- The neck joins a multichannel pipette's wide lower housing to its swivel, and holds the piston drive's lower bearing and return spring.
- Heights count from the bearing's underside. The bearing is 6 mm across, with an 8.2 mm flange from 3.2 to 4 mm.
- An 8 mm spring stands on the flange. Its moving seat and clip rise to 39.3 mm.
- Above, a brass ring has an M12 × 0.75 thread from 33.2 to 38.4 mm, then an 11.2 mm pilot bore up to 39.7 mm.
- The housing offers two 4.6 mm cross bosses, 13.6 mm either side of the axis at height 2.6 mm, between shoulders 2.4 mm apart. Play here is lost piston stroke.
- Two ejector tongues, 14.5 mm wide, slide past front and back. Their backs are flat, 5.4 mm from the axis, with a hollow of 6.2 mm radius for the tube. They end at 26.1 mm and slide down 10 mm from there.
- A housing mouth 19.1 mm across surrounds it from 11.7 to 13.2 mm.
- The swivel's coupling nut, with a 12.4 mm bore, turns round the tube from 29.7 mm up.
- Seating tips loads it with 60 N along the axis.
- Steam at 121 °C; 5,000 a year.

Everything here hangs on one line: bearing, spring and threaded ring share an axis, and the housing must not shift along it.

PPSU stands repeated steam and is stiff enough for the thread and the press fit. The mould splits in the plane of the ears, and slides from both ends form the bores.

- **Ears:** 36 mm wide and 2.4 mm thick. Their slots are 4.55 mm high, so they grip the 4.6 mm bosses along the stroke, but 4.9 mm wide, so the bosses' spacing may vary. Each carries 60 / 2 = 30 N.
- **Cheeks:** the tongues need the front and back, so two cheeks at the sides, tied by a 2.4 mm web, stiffen the 12 mm tube.
- **Bores:** 5.94 mm grips the bearing. Above it, 8.4 mm clears the spring and widens upward for draft, which still leaves about 1 mm of wall under the thread.
- **Pilot:** an 11.1 mm end above the thread centres the brass ring.

The model, in build123d:

```python
"""Neck."""

from math import radians, tan
from build123d import *

WALL, DRAFT, PLAY = 1.5, 0.6, 0.1  # moulded wall, draft in degrees, clearance a side
TIGHT = 0.06
LEAN = tan(radians(DRAFT))
PITCH = 9
GRIP_Z = 119.5
SPIGOT_L = 8.5
COUPLING_Z = GRIP_Z - 0.2
COUPLING_L = 13.3
NECK_Z, NECK_D, NECK_W, NECK_BORE, NECK_FOOT, CHEEK_X, CHEEK_HALF = 76.3, 12, 19, 8.4, 3.2, 7.6, 4.4
NECK_RING_T = 1.5
NECK_PITCH, NECK_THREAD_L, NECK_PILOT_D, NECK_WEB = 0.75, 5.2, 11.2, (6.5, 9.5)  # the ring's web is the shaft's upper bearing
NECK_RING_Z = GRIP_Z - SPIGOT_L - NECK_RING_T
NECK_THREAD = (NECK_RING_Z - NECK_Z - NECK_PITCH / 2, NECK_RING_Z - NECK_Z + NECK_THREAD_L - NECK_PITCH)
EAR_W, EAR_H, EAR_T = 36, 8, 2.4
EAR_SLOT = (4.9, 4.55)
BEARING_D = 6
HOUSING_Z = 23.3
EAR_SCREWS, TOP_SCREWS, END_SCREWS, MID_SCREWS = ([(-x, h), (x, h)] for x, h in ((13.6, 55.6), (48, 53.5), (56, 7.2), (2 * PITCH, 7.2)))


def revolved(*points):
    """A solid about Z from its half section (radius, height)."""
    with BuildPart() as part:
        with BuildSketch(Plane.XZ):
            Polygon(*points, align=None)
        revolve(axis=Axis.Z)
    return part.part


deck, top = COUPLING_Z - COUPLING_L - 0.3 - NECK_Z, NECK_RING_Z - NECK_Z + NECK_WEB[0]
pilot, end = (NECK_PILOT_D - PLAY) / 2, NECK_THREAD[1]
with BuildPart() as part:
    with BuildSketch():  # two cheeks, with the ejector tongues' lanes between them
        Circle(NECK_W / 2)
        Rectangle(NECK_W, 2 * CHEEK_HALF, mode=Mode.INTERSECT)
        for side in (-1, 1):
            Polygon((-CHEEK_X, side * EAR_T / 2), (CHEEK_X, side * EAR_T / 2), (CHEEK_X + 0.1, side * 9), (-CHEEK_X - 0.1, side * 9), align=None, mode=Mode.SUBTRACT)
    extrude(amount=deck - WALL)
    with BuildSketch(Plane.XZ), Locations((0, HOUSING_Z + EAR_SCREWS[0][1] - NECK_Z)):  # the ears sit on two bosses of the front housing
        RectangleRounded(EAR_W, EAR_H, 3)
        with Locations(*((x, 0) for x, _ in EAR_SCREWS)):
            SlotOverall(*EAR_SLOT, mode=Mode.SUBTRACT)
        Rectangle(NECK_D - WALL, EAR_H, mode=Mode.SUBTRACT)
    extrude(amount=EAR_T / 2, both=True)
    add(revolved((0, 0), (NECK_D / 2, 0), (NECK_D / 2, deck - WALL - 0.2), (NECK_W / 2 + 0.05, deck - WALL), (NECK_W / 2 + 0.05, deck - 0.2), (NECK_D / 2, deck),
                 (NECK_D / 2, end), (pilot, end), (pilot, top), (0, top)))
    add(revolved((0, 0), ((BEARING_D - TIGHT) / 2, 0), ((BEARING_D - TIGHT) / 2, NECK_FOOT), (NECK_BORE / 2, NECK_FOOT),
                 (NECK_BORE / 2 + (top - NECK_FOOT) * LEAN, top), (0, top)), mode=Mode.SUBTRACT)

result = part.part
```
